Under the battery of a crop-spraying drone lies a pad, which lifts it over the screws in its well and keeps it from rattling.

- The battery weighs 6.0 kg, has a flat 92 × 170 mm base, and is lifted out several times a day.
- It stands in a plastic well with a flat floor, 92.6 × 170.6 mm.
- Measured from the floor's centre, four screw heads, 6.7 mm across and 2.9 mm high, stand at (±30, ±74) mm. Two 6 mm drain holes at (0, ±74) mm must stay open.
- The battery must not touch the screw heads in a 3 g landing.
- Rain, rinse water and traces of farm chemicals reach the well; 0 to 40 °C.
- We need 3,000 a year.

Water and repeated battery changes suit solid EPDM rubber. A flat shape needs no mould, so it is cut from 6 mm sheet with a steel-rule die.

The sheet's thickness lifts the battery 3.1 mm above the 2.9 mm screw heads. In a 3 g landing the load is 6 × 9.81 × 3 = 177 N on about 10,600 mm², or 0.017 MPa, which hardly compresses solid rubber.

The pad is 130 mm long. Its ends stop 65 mm from the centre, 5.7 mm short of the screw heads and 6 mm short of the drains. At 82 mm wide it leaves a channel of about 5 mm along each wall, through which water reaches the drains. The corners are rounded at 6 mm.

The pad is glued to the well's floor. Loose, it could slide against a wall and shut the channel there, or come out stuck to a wet battery and leave the next one standing on the screw heads.

The part in build123d (millimetres):

```python
"""Battery pad."""

import math
from build123d import *

BATTERY_L = 92
PAD_T = 6


def tan(degrees):
    return math.tan(math.radians(degrees))


def pad(plane, length, width, height, radius=0, draft=0.0, mode=Mode.ADD):
    """A rectangular boss, rib or pocket on a plane; it narrows by the draft angle."""
    ends = []
    for rise in (0, height):
        less = rise * tan(draft)
        with BuildSketch(plane.offset(rise)) as end:
            if radius:
                RectangleRounded(length - 2 * less, width - 2 * less, radius - less)
            else:
                Rectangle(length - 2 * less, width - 2 * less)
        ends.append(end.sketch)
    if draft:
        loft(ends, ruled=True, mode=mode)
    else:
        extrude(ends[0], height, mode=mode)


with BuildPart() as piece:
    pad(Plane.XY, BATTERY_L - 10, 130, PAD_T, 6)

result = piece.part
```
